Please design the tray on which a 1.6 kg quadcopter rests, tilted 35 degrees nose down. The datum is the aircraft's flat belly: z = 0 there, x sideways, y toward the tail.

Eight bolt heads, 5.5 mm across and 3 high, stick down from the belly at (±12, ±36) and (±18.6, ±27). In front, the arm roots end in a flat face at y -40.6, from 3 to 10 mm above the belly, and a plate overhangs it from 10 mm up. The aircraft is set down by hand and must neither slide off nor tip over its nose, yet lift straight off.

Below, the tray sits on a post whose top is 3 mm under the belly and runs from y -31 to 0, about 30 mm wide. Two M3 countersunk screws hold it there, at (0, -9) and (0, -22). Yearly need: 20,000, for indoor use.

On this slope the aircraft pulls forward with 1.6 x 9.81 x sin 35° = 9 N, and friction alone can't be trusted with that. A nose rest 12 mm wide rises in front of the arm roots and stops them. Its top ends 0.2 mm under the overhanging plate, so the nose cannot drop either.

The tray is 50 x 93 mm with a 3 mm roof, as deep as the bolt heads are high. Each head has a 6.1 mm hole with a funnel 1 mm wider all round, which guides it in when the aircraft is set down slightly off.

It is moulded in ABS, open below, with a skirt 8 mm deep and 2.5 mm thick. The nose rest is hollow too, to keep it from sinking. Two cross ribs lie just before and behind the post and locate the tray on it. The two screw holes are countersunk so that the belly lies flat.

The model, in FreeCAD:

```python
"""Stand cradle. The heads of the eight arm bolts drop into its holes.

z = 0 is the skirt's lower edge; the aircraft's belly rests at z = 8.
"""

import math
import FreeCAD as App
import Part
from FreeCAD import Vector

ARM_T = 7
BELLY_T = 3
MID_POST = (12, 36)
ARM_BOLT = (18.6, 27)  # the second bolt of each arm
SINK_D = 6.8  # countersink for ISO 10642 M3
DRAFT = 1
ROOT_R = 0.8
STAND_WALL = 2.5
STAND_DRAFT = 1.5
CRADLE_W, CRADLE_Y, CRADLE_T, CRADLE_HOLE, CRADLE_FUNNEL, CRADLE_SPARE = 50, (-50, 43), 8, 6.1, 1, (13, -43, 4.4)
CRADLE_ROOF, CRADLE_EDGE = 3, 2
CRADLE_RIB, CRADLE_RIBS = 1.5, (-32, 1.5)  # cross ribs before and behind the post: thickness, y
CRADLE_SCREWS, CRADLE_SCREW_HOLE = ((0, -22), (0, -9)), 3.4  # they hold it on the post
BELLY_Z = -ARM_T - BELLY_T  # the belly, counted from the top of the arms, where the overhanging plate begins
NOSE_REST_W, NOSE_REST_Y, NOSE_LEAD, NOSE_PLAY = 12, (-48.5, -40.6), 1.5, 0.2  # it stops the arm roots and also lies under the overhanging plate, so that the aircraft cannot tip forward


def pair(x, y):
    return [(x, y), (-x, y)]


def four(x, y):
    return pair(x, -y) + pair(x, y)


def oblong(x0, y0, x1, y1, z, radius=0):
    """A rectangular wire at height z whose corners are rounded."""
    if not radius:
        return Part.makePolygon([Vector(x0, y0, z), Vector(x1, y0, z), Vector(x1, y1, z), Vector(x0, y1, z), Vector(x0, y0, z)])
    r, up = radius, Vector(0, 0, 1)
    return Part.Wire([
        Part.makeLine(Vector(x0 + r, y0, z), Vector(x1 - r, y0, z)),
        Part.makeCircle(r, Vector(x1 - r, y0 + r, z), up, 270, 360),
        Part.makeLine(Vector(x1, y0 + r, z), Vector(x1, y1 - r, z)),
        Part.makeCircle(r, Vector(x1 - r, y1 - r, z), up, 0, 90),
        Part.makeLine(Vector(x1 - r, y1, z), Vector(x0 + r, y1, z)),
        Part.makeCircle(r, Vector(x0 + r, y1 - r, z), up, 90, 180),
        Part.makeLine(Vector(x0, y1 - r, z), Vector(x0, y0 + r, z)),
        Part.makeCircle(r, Vector(x0 + r, y0 + r, z), up, 180, 270),
    ])


def pocket(x0, y0, x1, y1, corner, depth, angle=DRAFT, radius=ROOT_R):
    """The room of a cored pocket, with its draft and a rounded floor."""
    inset = depth * math.tan(math.radians(angle))
    mouth = oblong(x0, y0, x1, y1, 0, corner)
    floor = oblong(x0 + inset, y0 + inset, x1 - inset, y1 - inset, depth, corner - inset)
    room = Part.makeLoft([mouth, floor], True, True)
    return room.makeFillet(radius, [e for e in room.Edges if e.CenterOfMass.z > depth - 1e-4])


def cradle_body(wall=0):
    """The tray and its nose rest; with a wall, the room under them."""
    half, thin, (front, rear), (nose, stop) = CRADLE_W / 2 - wall, 0.8 * wall, CRADLE_Y, NOSE_REST_Y
    tray = pocket(-half, front + wall, half, rear - wall, 5 - wall,
                  CRADLE_T - CRADLE_ROOF * bool(wall), STAND_DRAFT, ROOT_R if wall else CRADLE_EDGE)
    rest = pocket(thin - NOSE_REST_W / 2, nose + thin, NOSE_REST_W / 2 - thin, stop - thin, 2 - thin / 5,
                  CRADLE_T - BELLY_Z - NOSE_PLAY - thin, DRAFT, NOSE_LEAD - thin / 4)
    body = tray.fuse(rest).removeSplitter()
    for y in CRADLE_RIBS if wall else ():
        top = CRADLE_T - CRADLE_ROOF
        inset = (top - 1) * math.tan(math.radians(DRAFT))
        rib = Part.makeLoft([
            oblong(-CRADLE_W, y - CRADLE_RIB / 2, CRADLE_W, y + CRADLE_RIB / 2, top),
            oblong(-CRADLE_W + inset, y - CRADLE_RIB / 2 + inset, CRADLE_W - inset, y + CRADLE_RIB / 2 - inset, 1),
        ], True)
        body = body.cut(rib)
    return body


def hole(x, y, radius, sink_radius=0):
    """A hole through the roof, with a 90 degree countersink if wanted."""
    place, down = Vector(x, y, CRADLE_T), Vector(0, 0, -1)
    drill = Part.makeCylinder(radius, CRADLE_ROOF, place, down)
    if sink_radius:
        drill = drill.fuse(Part.makeCone(sink_radius, radius, sink_radius - radius, place, down))
    return drill


cradle = cradle_body().cut(cradle_body(STAND_WALL))
for x, y in four(*MID_POST) + four(*ARM_BOLT):
    cradle = cradle.cut(hole(x, y, CRADLE_HOLE / 2, CRADLE_HOLE / 2 + CRADLE_FUNNEL))
for x, y in pair(*CRADLE_SPARE[:2]):
    cradle = cradle.cut(hole(x, y, CRADLE_SPARE[2] / 2))
for x, y in CRADLE_SCREWS:
    cradle = cradle.cut(hole(x, y, CRADLE_SCREW_HOLE / 2, SINK_D / 2))

result = cradle
Part.show(result)
```
